We need the case for one finger's two drives in a robot hand, 800 a year. Datum is the knuckle axis: x across, y to the palm, z to the tip, in mm.

- Two gear motors enter from below at x ±5.5, y -11, faces at z -46.5, with M8 x 0.5 noses 3 long.
- Their 8.2 mm worms enter from above. A 9 mm thrust bearing sits at z -39.2, with a floating 7 mm bearing, 2.5 long, right under it; a plate on z -20.7 holds the 9 mm tail bearings, with M1.6 screws at x 0, y -14.3 and -7.7.
- Two 16 mm wheels, 3.8 wide, turn at x ±5.5 on a 3 mm axle at y -0.25, z -30. Each has a 9 mm tendon drum on its inner side, with its groove at x ±2.1. A guard, 11 mm square and 6.4 wide, lies round both drums.
- The finger spreads on a 3 mm pin along y at z -12, in 4.5 mm bushes. Its fork spans y -6.4 to 2.2.
- A 3 mm tendon eyelet stands at (-4.2, -0.7, -12.8).
- The frame bears on y 5.5, with M2 screws at x, z (±9.2, -20.8) and (0, -37.6).
- The drive board lies on y -17.3, with an M1.6 screw at x 0, z -28.

Each tendon pulls up to about 265 N. The next finger leaves 22.4 mm of width, but beside the little finger's case its motor saddle reaches in to x 11, at y -11 and from z -49 to -43.

The case must keep two worms in line with their motors and wheels, in 22.4 mm of width. I mill it from 6061-T6, 22 mm wide. At its full width, the little finger's case would touch the next finger's motor saddle at x 11, with no gap at all. So that side is milled back to x 10.7 from z -46.5 to -42, which leaves a gap of 0.3 mm to the saddle, and 1.2 mm of wall beside the motor's thread.

Each worm gets a 9 mm bore from the top, 18.5 deep, which ends as the thrust bearing's seat. The worm's thread passes with 0.4 mm to spare, so it slides in complete with its bearings. The motor's thread lies on the same axis below. The bores leave 2 mm between them and 1 mm to the outside.

The wheel pockets open toward the palm, with 1.6 mm corners for the cutter. They give the wheels 0.7 mm above and below. The wheels stand 2.25 mm out of the front face. The outer walls, 3.1 mm thick, hold the axle.

On top stands the spread lug, 7.4 mm long, which leaves 0.6 mm on each side in the fork for thrust flanges. Its shoulder carries the eyelet. A 2.5 mm port in the side lets a tendon be threaded with the wheels in place.

CAD program (CadQuery, mm):

```python
"""Finger housing."""

import math
import cadquery as cq

SIDES = (1, -1)
X, Y, Z = cq.Vector(1, 0, 0), cq.Vector(0, 1, 0), cq.Vector(0, 0, 1)
FAR = 200  # past every edge of the hand
SPREAD_Z = -12  # spread pivot under the knuckle's axis
WORM_BEARING = (4, 7, 2.5)
THRUST_BEARING = (4, 9, 4)
TAIL_BEARING = (4, 9, 4)
BUSH_D = 4.5
PITCH = {1.6: 0.35, 2: 0.4, 8: 0.5}
PRESS = 0.02
HOUSING_HALF, HOUSING_BACK, HOUSING_FACE, HOUSING_TOP, HOUSING_FOOT = 11, -16.5, 5.5, -17.5, -40
LUG_R = 3.4
LUG_FOOT = 4.5
LUG_BACK = -5.8
LUG_FACE = 1.6
EAR_X, EAR_Z, EAR_R, EAR_WAY_FLOOR = -5.9, -12.8, 0.8, -1.2  # the lug's shoulder, which holds an eyelet
GUIDE_D = 3
GUIDE_L = 4.5
PIP_GUIDE = (-4.2, -0.7, -12.8)
MOTOR_X, MOTOR_Y, MOTOR_FACE, MOTOR_STEP, WHEEL_Z, MESH_SPAN = 5.5, -11, -46.5, -4.8, -30, 10.75
WHEEL_Y = MOTOR_Y + MESH_SPAN
NOSE_D = 8
NOSE_L = 3
NOSE_ROOM = 4.6
LEDGE = 7.3  # from a motor's face to the seat of its thrust bearing
WORM_FLOAT = 0.1
AXLE_D = 3
SPOOL_D = 7.2
SPOOL_X = 2.1
THREADING_D, THREADING_ANGLE = 2.5, -25  # a tendon is drawn in and out through this port in the housing's side
POCKET_X, POCKET_HALF, POCKET_FLOOR, MESH_HALF, MESH_FLOOR, BAY_HALF, CUTTER_R = (3.1, 7.9), 8.7, -5.9, 6.4, -8.7, 5.7, 1.6
RETAINER_SCREWS = (-14.3, -7.7)
MODULE_SCREWS = [(9.2, -20.8), (-9.2, -20.8), (0, -37.6)]
DRIVE_BOARD_Y = -17.3
DRIVE_BOARD_HOLE = (0, -28)
BOSS_D = 4.2
RELIEF_X, RELIEF_TOP = 10.7, -42  # clears the next finger's motor saddle, which reaches x 11 up to z -43

SHOULDER = LEDGE + THRUST_BEARING[2] - NOSE_ROOM
WORM_MIDDLE = WHEEL_Z - MOTOR_FACE - NOSE_ROOM
TAIL_SHOULDER = 2 * WORM_MIDDLE - SHOULDER
WORM_L = TAIL_SHOULDER + TAIL_BEARING[2]
RETAINER_SEAT = MOTOR_FACE + NOSE_ROOM + WORM_L + WORM_FLOAT


def block(x0, x1, y0, y1, z0, z1):
    return cq.Workplane("XY").box(x1 - x0, y1 - y0, z1 - z0, centered=False).translate((x0, y0, z0))


def polar(centre, r, angle):
    return (centre[0] + r * math.cos(math.radians(angle)), centre[1] + r * math.sin(math.radians(angle)))


def band(y0, y1, *circles):
    """A band stretched round circles (x, z, radius), listed anticlockwise, from y0 to y1; radius 0 is a corner."""
    pairs = list(zip(circles, circles[1:] + circles[:1]))
    leave = [math.degrees(math.atan2(b[1] - a[1], b[0] - a[0]) - math.acos((a[2] - b[2]) / math.dist(a[:2], b[:2]))) for a, b in pairs]
    w = cq.Workplane("XZ", origin=(0, y1, 0)).moveTo(*polar(circles[0], circles[0][2], leave[-1]))
    for k, (a, b) in enumerate(pairs):
        if a[2]:
            sweep = (leave[k] - leave[k - 1]) % 360
            w = w.threePointArc(polar(a, a[2], leave[k - 1] + sweep / 2), polar(a, a[2], leave[k]))
        w = w.lineTo(*polar(b, b[2], leave[k]))
    return w.close().extrude(y1 - y0)


def turned(at, way, *profile):
    """A profile in (diameter, depth), revolved about the line from `at` along `way`."""
    tool = cq.Workplane("XZ").polyline([(d / 2, z) for d, z in profile]).close().revolve(360, (0, 0, 0), (0, 1, 0))
    return tool.val().moved(cq.Plane(origin=at, normal=way).location)


def drilled(at, way, d, depth, mouth=0):
    rim = [(mouth, 0), (d, (mouth - d) / 2)] if mouth else [(d, 0)]
    return turned(at, way, (0, 0), *rim, (d, depth), (0, depth))


def tapped(at, way, d, depth, pilot_depth=0):
    pilot, end = d - PITCH[d], pilot_depth or depth + 3 * PITCH[d]
    return turned(at, way, (0, 0), (d, 0), (d, depth), (pilot, depth), (pilot, end), (0, end))


# the gear case; behind the lug it is cut down to the retainer's seat, where the worms go in
body = (
    block(-HOUSING_HALF, HOUSING_HALF, HOUSING_BACK, HOUSING_FACE, HOUSING_FOOT, HOUSING_TOP)
    .union(block(-HOUSING_HALF, HOUSING_HALF, HOUSING_BACK, MOTOR_STEP, MOTOR_FACE, HOUSING_FOOT))
    .cut(block(-FAR, FAR, -FAR, LUG_BACK, RETAINER_SEAT, HOUSING_TOP))
    .union(
        cq.Workplane("XZ", origin=(0, HOUSING_BACK, 0))
        .center(*DRIVE_BOARD_HOLE)
        .circle(BOSS_D / 2)
        .extrude(HOUSING_BACK - DRIVE_BOARD_Y)
    )
)
for side in SIDES:
    for half, floor in ((POCKET_HALF, POCKET_FLOOR), (MESH_HALF, MESH_FLOOR)):
        x0, x1 = sorted(side * x for x in POCKET_X)
        body = body.cut(block(x0, x1, floor, HOUSING_FACE, WHEEL_Z - half, WHEEL_Z + half).edges("|Y").fillet(CUTTER_R))
body = body.cut(block(-MOTOR_X, MOTOR_X, POCKET_FLOOR, HOUSING_FACE, WHEEL_Z - BAY_HALF, WHEEL_Z + BAY_HALF))  # the drums and their guard
body = body.cut(block(-MOTOR_X, MOTOR_X, LUG_FACE, HOUSING_FACE, WHEEL_Z, HOUSING_TOP))  # the tendons' way out

# over each motor: the bore that a thrust bearing slides down to its ledge, the seat of the floating bearing, and the nose's thread
for side in SIDES:
    x = side * MOTOR_X
    body = (
        body.cut(drilled((x, MOTOR_Y, RETAINER_SEAT), -Z, THRUST_BEARING[1], RETAINER_SEAT - MOTOR_FACE - LEDGE, THRUST_BEARING[1] + 0.4))
        .cut(drilled((x, MOTOR_Y, MOTOR_FACE + LEDGE), -Z, WORM_BEARING[1], LEDGE - NOSE_ROOM + 0.2))
        .cut(tapped((x, MOTOR_Y, MOTOR_FACE), Z, NOSE_D, NOSE_L + 0.8, NOSE_ROOM - 0.2))
    )

body = body.cut(block(RELIEF_X, FAR, -FAR, FAR, -FAR, RELIEF_TOP))  # beside the next finger's motor saddle
body = body.union(
    band(LUG_BACK, LUG_FACE, (0, SPREAD_Z, LUG_R), (EAR_X, EAR_Z, EAR_R), (EAR_X - EAR_R, HOUSING_TOP, 0), (LUG_FOOT, HOUSING_TOP, 0))
)
# the middle joint's tendon runs up it to its eyelet
body = body.cut(
    band(EAR_WAY_FLOOR, LUG_FACE, (-SPOOL_X, WHEEL_Z, CUTTER_R), (PIP_GUIDE[0], PIP_GUIDE[2] - GUIDE_L / 2 - 1, CUTTER_R))
)

AXLE_BORE = AXLE_D - PRESS
holes = [
    drilled((HOUSING_HALF, WHEEL_Y, WHEEL_Z), -X, AXLE_BORE, 2 * HOUSING_HALF, AXLE_BORE + 0.6),
    drilled((HOUSING_HALF, *polar((WHEEL_Y, WHEEL_Z), SPOOL_D / 2, THREADING_ANGLE)), -X, THREADING_D, 2 * HOUSING_HALF),
    *[tapped((x, HOUSING_FACE, z), -Y, 2, 6.2) for x, z in MODULE_SCREWS],
    tapped((0, DRIVE_BOARD_Y, DRIVE_BOARD_HOLE[1]), Y, 1.6, 3.6),
    drilled((0, LUG_FACE, SPREAD_Z), -Y, BUSH_D, LUG_FACE - LUG_BACK, BUSH_D + 0.4),
    drilled((0, LUG_BACK, SPREAD_Z), Y, BUSH_D, 0.3, BUSH_D + 0.4),  # a chamfer on the far mouth
    *[tapped((0, y, RETAINER_SEAT), -Z, 1.6, 3.2) for y in RETAINER_SCREWS],
    drilled((*PIP_GUIDE[:2], SPREAD_Z + LUG_R), -Z, GUIDE_D, SPREAD_Z + LUG_R - PIP_GUIDE[2] + GUIDE_L / 2),  # the eyelet's seat
]
for hole in holes:
    body = body.cut(hole)

result = body
```
